Design the glossy red cover that protects the 28 x 39 mm flight board of a 20 g toy quadcopter in 1 m falls; 50,000 are needed a year, with printed trim. Measured from the aircraft's centre at ground level, nose toward -y, it rests at z 13.2 mm on four lugs, 1 mm thick, with 1.6 mm holes at (±14.5, -8.9) and (±10.8, 16.4); four arms leave diagonally, 4.5 mm wide, their arched crowns falling from z 18.4 to 17.6 between radii 16.6 and 26, and must not be strained. Rotors of 45 mm turn at (±35, ±35), board screws reach z 17.6 and an aerial wire 19.7, while the tail passes a 16 mm wide battery, a 15.8 mm wide board with its top at z 16.4, a central 6.7 x 1.4 mm switch on it, and two 1.2 mm leads at x 5.3 and 7.2, held against a pull.

Gloss, print and knocks point to ABS, injection moulded in a polished cavity. The shell is 0.9 mm thick and parts at the rim, so notches, tail opening and vents form without slides.

It is about 45 mm long and 39 mm wide. The swept front corners keep about 2.5 mm outside the rotor discs.

Four bosses take 1.4 x 4 mm screws from below, in 1.05 mm pilots. Ribs that taper from about 0.46 mm thick at the deck to 0.33 mm at the rim tie the bosses to the walls, and the bosses are cored on up to the deck against sink marks. Coring alone is not enough for the gloss: ribs thicker than the 0.9 mm wall, or bosses that run into it, show as sinks. With the wall behind each rear boss 0.8 mm further in, and the top edge of each front side wall 1 mm further in, up to 1.6 mm of solid plastic would lie between pilot and outside at the rear and 1.8 mm at the front. So the walls stand clear of the bosses, by about 0.4 mm at the rear and 0.5 mm at the front where they come closest, and only the ribs join them. The bosses' own walls still end in the deck, where the plastic is about 1.15 mm thick and a faint ring could show, so the printed trim is laid over these four spots. The notches follow the arms' arched crowns with 0.2 mm of play, so the cover stays clear of them and the screws can't bend the arms.

The tail opening is stepped. It clears battery, board and switch, but over the two leads its edge lies at z 17.45, 0.15 mm below their tops, and pinches them to the board. The deck has two vent slots on each side, 0.9 mm wide.

The part in CadQuery (millimetres):

```python
"""Canopy."""

import cadquery as cq

ARMS = {"rear left": 45, "rear right": 135, "front right": 225, "front left": 315}
DRAFT = 0.6
MOTOR_Z = 5
ARM_LEAN = 0.1
ARM = [(11, 2.25, 13.2, 18.6), (20, 2.25, 13.2, 18.3), (28.5, 2.2, 12.6, 17.3), (36, 2.1, 11.3, 15.6), (43.5, 1.95, 9.1, 13.5)]
ROOT_R = 16.6
BOARD_Z, BOARD_T = 15.6, 0.8
BOARD_TOP = BOARD_Z + BOARD_T
SWITCH_H = 1.4
CELL_LEAD_D = 1.2
CELL_LEAD_PINCH = 0.15
CRADLE_REAR = 15
SCREW_D = 1.4
PILOT_D = 1.05
PILOT_L = 2.8
BOSS_D = 2.9
BOSS_RIB = 0.5  # well under SHELL, against sink marks
BOSS_RIB_ANGLES = (13, 167, 125, 55)  # toward the nearest wall
CANOPY_SCREWS = [(side * x, y) for x, y in ((14.5, -8.9), (10.8, 16.4)) for side in (1, -1)]
SHELL = 0.9
RIM_Z, EDGE_ROUND = 13.2, 0.45
DECK = [(-26, 18.7), (-6, 20.6), (21, 20.7)]  # y, z of the arched deck
NOSE_STEP, TAIL_HALF = 0.3, 9.5  # the nose lies below the wings
TAIL_Y, TAIL_DRAFT = 17.4, 1.5
NOSE_RIM = [(0, -24.3), (5, -22.3), (10.5, -17.6), (12, -11)]  # tip, cheek, corner, flank
NOSE_TOP, NOSE_TOP_Z = [(0, -22.7), (4.4, -21), (8.7, -17.1), (10.3, -11)], 21.5
VALLEY_TOP, VALLEY_RIM = (10.2, -12.1, 20.2), (10.2, -17.6, RIM_Z)
FRONT_IN_TOP, FRONT_IN_RIM = (15.3, -17.3, 18.8), (15.1, -19.5, RIM_Z)
FRONT_OUT_TOP, FRONT_OUT_RIM = (18.4, -13.4, 19.6), (19.5, -15.1, RIM_Z)  # the side wall clears the front boss
INBOARD = 4.5  # where wings and shoulders begin, inside the spine
WAIST_DECK, WAIST_TOP, WAIST_RIM = (9.8, 8.4, 20.9), (13.3, 8.1, 19.3), (14.1, 8.2, RIM_Z)
REAR_OUT_TOP, REAR_OUT_RIM = (14.9, 13.6, 20.2), (15.5, 12.9, RIM_Z)
REAR_TIP_TOP, REAR_TIP_RIM = (12, 20.5, 20.7), (12.1, 20.9, RIM_Z)  # the walls clear the rear boss
REAR_NOTCH = (8, 17.7, 20.8)
SPINE = [(18, -20.1, (6.9, -16.5), 10.3), (24, -13, (2.7, -12.2), 5.9)]
SPINE_TOP = [(-21, 20.2), (-2, 22.9), (19, 23.6)]
BLOCK, BLOCK_Y = [(21.5, 5, 10.4), (25.8, 3.3, 6.8)], 12
BLOCK_TOP, BLOCK_ROUND = [(1, 24), (11, 25.3), (19, 25.7)], 1.3
VENTS, VENT_W = [(10.4, -3.9, 3.8), (12, -5.4, 4.1)], 0.9  # x, y, length
ARM_PLAY, NOTCH_R = 0.2, (ROOT_R, 26)
PINCH_Z = BOARD_TOP + CELL_LEAD_D - CELL_LEAD_PINCH
HATCH = [(8.3, RIM_Z - 1), (8.2, PINCH_Z), (4.5, PINCH_Z), (4.1, BOARD_TOP + SWITCH_H + 0.3)]


def loft(wires, ruled=True):
    return cq.Workplane(obj=cq.Solid.makeLoft(wires, ruled))


def arch(r, half, under, crown):
    """An arm's section: leaning flanks and a round crown. It runs down past the rim, so that the notch is open below."""
    knee = under + (crown - under) / 3
    foot_point, knee_point, pull = [(half - ARM_LEAN * (z - under), z) for z in (MOTOR_Z, knee, knee + (crown - knee) * 4 / 3)]
    other = lambda point: (-point[0], point[1])
    return (
        cq.Workplane("YZ", origin=(r, 0, 0))
        .bezier([other(knee_point), other(pull), pull, knee_point])
        .lineTo(*foot_point)
        .lineTo(*other(foot_point))
        .close()
        .val()
    )


def facet(a, b, c, inset):
    """The plane through three corners, looking outward, moved in by inset."""
    a, b, c = cq.Vector(*a), cq.Vector(*b), cq.Vector(*c)
    normal = (b - a).cross(c - a).normalized()
    if normal.z < 0:
        normal = normal * -1
    return cq.Plane(origin=a - normal * inset, normal=normal)


def faceted(y0, y1, facets, inset):
    """A block on the rim, cut by each facet."""
    part = cq.Workplane(origin=(INBOARD, y0, RIM_Z)).box(20, y1 - y0, 9, centered=False)
    for corners in facets:
        outside = cq.Workplane(facet(*corners, inset)).box(100, 100, 50, centered=(True, True, False))
        part = part.cut(outside)
    return part


def roof(arc, inset, tail=False, tail_round=0.0):
    """All that lies under an arched roof and, with tail, before the tail wall."""
    front, middle, rear = [(y, z - inset) for y, z in arc]
    part = (
        cq.Workplane("YZ")
        .moveTo(*front)
        .threePointArc(middle, rear)
        .lineTo(rear[0], 0)
        .lineTo(front[0], 0)
        .close()
        .extrude(25, both=True)
    )
    if tail:
        behind = (
            cq.Workplane()
            .box(60, 10, 40, centered=(True, False, True))
            .rotate((0, 0, 0), (1, 0, 0), TAIL_DRAFT)
            .translate((0, TAIL_Y - inset, RIM_Z))
        )
        part = part.cut(behind)
        if tail_round > inset:
            part = part.edges(">(0,1,1)").fillet(tail_round - inset)
    return part


def nose_outline(points, z, inset):
    (_, tip), cheek, corner, flank = points
    other = lambda point: (-point[0], point[1])
    round_end = (1, tip + 0.15)
    outline = (
        cq.Workplane(origin=(0, 0, z))
        .moveTo(*other(round_end))
        .threePointArc((0, tip), round_end)
        .threePointArc(cheek, corner)
        .lineTo(*flank)
        .lineTo(TAIL_HALF, TAIL_Y + 3)
        .lineTo(-TAIL_HALF, TAIL_Y + 3)
        .lineTo(*other(flank))
        .lineTo(*other(corner))
        .threePointArc(other(cheek), other(round_end))
        .close()
    )
    if inset:
        outline = outline.offset2D(-inset * 1.03, "intersection")
    return outline.val()


def spine_outline(z, tip, corner, tail, inset):
    x, y, tail = corner[0] - 1.25 * inset, corner[1] + 1.2 * inset, tail - 1.25 * inset
    return (
        cq.Workplane(origin=(0, 0, z))
        .moveTo(-x, y)
        .threePointArc((0, tip + 1.6 * inset), (x, y))
        .lineTo(tail, TAIL_Y)
        .lineTo(-tail, TAIL_Y)
        .close()
        .val()
    )


def block_outline(z, half, length, inset):
    half, length = half - 1.1 * inset, length - 1.3 * inset
    return (
        cq.Workplane(origin=(0, BLOCK_Y, z))
        .ellipseArc(half, length, 180, 360, startAtCurrent=False)
        .lineTo(half, TAIL_Y - BLOCK_Y)
        .lineTo(-half, TAIL_Y - BLOCK_Y)
        .close()
        .val()
    )


def rounded(solid, roof_solid, inset):
    """A lump of the canopy under its roof, its edges rounded on the outside."""
    part = solid.intersect(roof_solid)
    if not inset:
        waist = cq.Vertex.makeVertex(*WAIST_DECK)
        part = (
            part.edges()
            .filter(lambda e: e.BoundingBox().zmax > DECK[0][1] and e.Center().x > INBOARD + 0.1 and e.BoundingBox().ylen > 0.01)
            .filter(lambda e: e.distance(waist) > 1)
            .fillet(EDGE_ROUND)
        )
    return part


def canopy_body(inset=0.0):
    """The canopy's skin as a solid, or with inset the room inside it."""
    deck = roof(DECK, inset)
    wing = rounded(faceted(-20, WAIST_TOP[1] + 2, [
        (VALLEY_TOP, FRONT_IN_TOP, VALLEY_RIM), (FRONT_IN_TOP, FRONT_IN_RIM, VALLEY_RIM), (FRONT_IN_RIM, FRONT_OUT_RIM, FRONT_IN_TOP),
        (FRONT_OUT_RIM, WAIST_RIM, FRONT_OUT_TOP), (FRONT_OUT_TOP, WAIST_TOP, WAIST_DECK)], inset), deck, inset)
    shoulder = rounded(faceted(WAIST_TOP[1] - 3, 21, [
        (WAIST_RIM, REAR_OUT_RIM, REAR_OUT_TOP), (WAIST_DECK, WAIST_TOP, REAR_OUT_TOP), (REAR_OUT_RIM, REAR_OUT_TOP, REAR_TIP_TOP),
        (REAR_TIP_TOP, REAR_TIP_RIM, REAR_NOTCH)], inset), deck, inset)

    nose = loft([nose_outline(NOSE_RIM, RIM_Z, inset), nose_outline(NOSE_TOP, NOSE_TOP_Z, inset)])
    nose = nose.intersect(roof([(y, z - NOSE_STEP) for y, z in DECK], inset, tail=True))
    spine = loft([spine_outline(*row, inset) for row in SPINE])
    spine = spine.intersect(roof(SPINE_TOP, inset, tail=True))
    block = loft([block_outline(*row, inset) for row in BLOCK])
    block = block.intersect(roof(BLOCK_TOP, inset, tail=True, tail_round=BLOCK_ROUND))
    if not inset:
        nose = (
            nose.edges()
            .filter(lambda e: e.BoundingBox().zmin > DECK[0][1] - NOSE_STEP and e.Center().y < VALLEY_TOP[1])
            .fillet(EDGE_ROUND)
        )
        spine = (
            spine.edges()
            .filter(lambda e: e.Center().z > SPINE[0][0] + 0.1 and e.Center().y < BLOCK_Y)
            .fillet(EDGE_ROUND)
        )
        block = (
            block.edges()
            .filter(lambda e: e.BoundingBox().zmin > BLOCK_TOP[0][1] and e.Center().y < BLOCK_Y)
            .fillet(EDGE_ROUND)
        )

    part = nose
    for lump in (wing, shoulder):
        part = part.union(lump).union(lump.mirror("YZ"))
    return part.union(spine).union(block)


def canopy_openings():
    """Notches for the arms, the hatch in the tail, and the vents."""
    # it follows the arm's arched crown, so that the canopy seats on its bosses alone
    notch = loft([arch(r, half + ARM_PLAY, under, crown + ARM_PLAY) for r, half, under, crown in ARM], ruled=False)
    notch = notch.intersect(
        cq.Workplane(origin=(NOTCH_R[0], 0, 0)).box(NOTCH_R[1] - NOTCH_R[0], 20, 60, centered=(False, True, True))
    )
    hatch = (
        cq.Workplane("XZ", origin=(0, CRADLE_REAR, 0))
        .polyline(HATCH + [(-x, z) for x, z in reversed(HATCH)])
        .close()
        .extrude(-5)
    )
    vents = [
        cq.Workplane(origin=(0, 0, DECK[0][1]))
        .pushPoints([(x, y), (-x, y)])
        .rect(VENT_W / 2, length - VENT_W / 2)
        .offset2D(VENT_W / 4)
        .extrude(3, taper=1)
        for x, y, length in VENTS
    ]
    return [*(notch.rotate((0, 0, 0), (0, 0, 1), angle) for angle in ARMS.values()), hatch, *vents]


def canopy_room():
    """The hollow in the canopy, less four screw bosses that are tied to its walls."""
    part = canopy_body(SHELL)
    for place, angle in zip(CANOPY_SCREWS, BOSS_RIB_ANGLES):
        boss = (
            cq.Workplane(origin=(*place, NOSE_TOP_Z))
            .circle(BOSS_D / 2)
            .extrude(RIM_Z - NOSE_TOP_Z, taper=DRAFT)
            .transformed(rotate=(0, 0, angle))
            .moveTo(BOSS_D / 2, 0)
            .rect(BOSS_D, BOSS_RIB)
            .extrude(RIM_Z - NOSE_TOP_Z, taper=DRAFT)
            .faces("<Z")
            .workplane()
            .cskHole(PILOT_D, SCREW_D, 60, depth=PILOT_L)
        )
        core = (  # cored on up to the deck, against sink marks
            cq.Workplane(origin=(*place, RIM_Z + PILOT_L))
            .circle(PILOT_D / 2)
            .extrude(NOSE_TOP_Z - RIM_Z - PILOT_L, taper=DRAFT)
        )
        part = part.cut(boss.cut(core))
    return part


def make_canopy():
    part = canopy_body().cut(canopy_room())
    for opening in canopy_openings():
        part = part.cut(opening)
    return part


result = make_canopy()
```
